Each wing of an unmanned aircraft needs an end piece at its root; that makes 200 a year. It lies between the body's fairing and the ends of two thin wing skins, and must match the wing's outline: chord 283 mm, about 32 mm high.

From the leading edge and the chord line, three things pass through it: a sleeve, 22 mm in diameter, at x 110, z 6.5; a locating tube, 8 mm, which stays on the body and slides in, at x 190, z 4; and an electrical plug, 32 × 12 mm, at x 152, z 5. The sleeve carries lift and bending on into the wing's spar. The tube keeps the wing from turning about the sleeve, with about 90 N in a 4 g gust; in the wing it bears only on the end piece and on a 3 mm plywood rib glued behind it. The end piece keeps sleeve and tube in position, and takes the knocks when a crew slides the wing on in the field, in any weather.

Formed skins have thin edges that would chip at every rigging. I therefore give this piece the wing's full outer section, so that both skins end against it and only the cap meets the fairing.

It is flat, and its three openings must stand true to one another, which one laser cut does. Plywood of 3 mm takes glue and knocks well; varnish keeps the rain out of everything that isn't bonded.

The openings are 0.2 mm larger than what passes them: room for adhesive round sleeve and plug, and play for the tube to slide. The tube's 90 N come to under 4 MPa on 8 × 3 mm of wood, which bears several times that even without the rib. Nearly 5 mm of wood is left above and below the sleeve, the narrowest place, and about 15 mm between sleeve and plug. The piece has no front or back, so the same one, turned over or not, serves both wings.

CAD program (build123d, mm):

```python
"""Root cap. The full section, against which the skins end."""

import math
from build123d import *

SIDES = (1, -1)  # above, below the chord
PLY = 3
CHORD = 283
UPPER, LOWER = 0.16, 0.066  # each side of the chord is half a four-digit section of this thickness
SKIN, SEAM = 0.62, 0.07
JOINER = (110, 6.5)
SLEEVE_D = 22
DOWEL = (190, 4)
DOWEL_D = 8
PLUG_AT = (152, 5)
PLUG = (32, 12, 14)


def steps(start, end, count):
    return [start + (end - start) * k / count for k in range(count + 1)]


def curve(points):
    return Edge.make_spline([Vector(p) for p in points], parameters=list(range(len(points))))


def closed(*edges):
    """A wire through these edges in turn, with straight lines across the gaps."""
    links = [(a @ 1, b @ 0) for a, b in zip(edges, edges[1:] + edges[:1])]
    return Wire([e for edge, (a, b) in zip(edges, links) for e in ([edge, Edge.make_line(a, b)] if (a - b).length > 1e-4 else [edge])])


def foil(f):
    """Half thickness of a four-digit section of unit thickness, at this share of its chord."""
    return 5 * (0.2969 * math.sqrt(f) - 0.126 * f - 0.3516 * f ** 2 + 0.2843 * f ** 3 - 0.1036 * f ** 4)


def foil_side(nose, tail, depth, edge, wall=0.0, count=16):
    """Points (x, height) from the leading to the trailing edge, one wall in; edge: the height left at the trailing edge."""
    def outer(t):
        return Vector(nose + (tail - nose) * t * t, depth * foil(t * t) + edge * t * t)
    points = []
    for t in steps(0, 1, count):
        way = (outer(t + 1e-4) - outer(t)).normalized() if t else Vector(0, 1)
        points.append(outer(t) + Vector(way.Y, -way.X) * wall)
    return [(p.X, p.Y) for p in points[:-1]] + [(tail, edge - wall)]


def foil_outline(nose, tail, above, below, edge, wall=0.0, droop=0.0):
    """A closed section in the XZ plane; a room inside it ends where it would grow thinner than 1.2."""
    if wall > 0:
        end = max(f for f in steps(0.3, 1, 140) if (above + below) * foil(f) + 2 * edge * f >= 2 * wall + 1.2)
        sides = [[(nose + 2 * wall + (end * (tail - nose) - 2 * wall) * t * t, (depth * foil(end * t * t) + edge * end * t * t) - wall * min(3 * t, 1))
                  for t in steps(0, 1, 16)] for depth in (above, below)]
    else:
        sides = [foil_side(nose, tail, depth, edge, wall) for depth in (above, below)]
    top, bottom = ([(x, 0, up * z - droop * ((x - nose) / (tail - nose)) ** 3) for x, z in side] for up, side in zip(SIDES, sides))
    return closed(curve(top[::-1]), curve(bottom))


def root_openings():
    with BuildSketch(Plane.XZ) as sketch:
        for at, d in ((JOINER, SLEEVE_D), (DOWEL, DOWEL_D)):
            with Locations(at):
                Circle(d / 2 + 0.1)
        with Locations(PLUG_AT):
            Rectangle(PLUG[0] + 0.2, PLUG[1] + 0.2)
    return sketch.sketch


with BuildPart() as cap:
    extrude(Face(foil_outline(0, CHORD, UPPER * CHORD, LOWER * CHORD, SKIN, -SEAM)), amount=PLY / 2, both=True)
    extrude(root_openings(), amount=PLY, both=True, mode=Mode.SUBTRACT)

result = cap.part
```
